One straight bar carries a radar antenna stack on each side of a multicopter. Positions are from its middle, the same on both sides.

- Two frames with 12.25 mm bores hold it at 97 mm. An M3 lock screw enters it from above at 107 mm.
- A steadying plate, also bored 12.25 mm, sits at 147.5 mm.
- Each stack has two clamps of the same bore, one from 152.5 to 181 mm and one from 323 to 341 mm.
- The stacks turn on the bar for aiming, and slide off over its ends for transport. A spring clip of 2.5 mm wire, made for pins of 9 to 13 mm, must stop them from sliding off in flight.
- A stack weighs 0.4 kg, centred at 252 mm, and landings reach 3 g.
- Hands touch the ends. It is used outdoors.
- Three are needed a year.

The bores call for a 12 mm bar. In a 3 g landing a stack puts 12 N on it at 252 mm. The weak section is at the lock hole, 145 mm inboard, if I ignore any help from the steadying plate. The moment there is 1.7 N m. A tube with a 1 mm wall, less a 3.2 mm hole through top and bottom, has a section modulus of about 56 mm³, so it sees 31 MPa. Even with the hole's stress concentration that is well inside 6061-T6, and a solid bar would only add mass.

The clip's holes are 3 mm, at 345 mm, which leaves nearly 3 mm between clip and clamp. They are turned 45 degrees from the lock holes. The tube ends at 350 mm, for 700 mm overall.

It is cut from stock and cross-drilled in a jig. Both ends are chamfered 0.3 mm inside and out, so they don't cut hands or scrape the clamps, and it is anodised for outdoor use.

The model, in CadQuery:

```python
"""Cross tube. Its ends lie open to the hand, and the stacks' clamps slide on over them.

Drawn along z with its middle at the origin; -x is up, where the lock screws enter.
"""

import cadquery as cq

LOCK_HOLE = 3.2
LUG_W = 10
TUBE_WALL = 1
CROSS_D = 12
CROSS_L = 700
CROSS_CHAMFER = 0.3  # outside and inside, at both ends
FRAME_X = 97
FRAME_COLLAR_L = 10
TILT = 45
R_CLIP_HOLE = 3
R_CLIP_X = 345

FRAME_LOCK_X = (LUG_W + FRAME_COLLAR_L) / 2
CROSS_HOLES = [hole for side in (-1, 1) for hole in ((side * (FRAME_X + FRAME_LOCK_X), 0, LOCK_HOLE), (side * R_CLIP_X, 90 - TILT, R_CLIP_HOLE))]


def tube(d, length, holes=()):
    piece = cq.Workplane("XY").circle(d / 2).circle(d / 2 - TUBE_WALL).extrude(length / 2, both=True)
    for z, bearing, size in holes:
        drill = cq.Workplane("YZ").circle(size / 2).extrude(d, both=True)
        piece = piece.cut(drill.rotate((0, 0, 0), (0, 0, 1), bearing).translate((0, 0, z)))
    return piece


result = tube(CROSS_D, CROSS_L, CROSS_HOLES).faces("|Z").edges().chamfer(CROSS_CHAMFER)
```
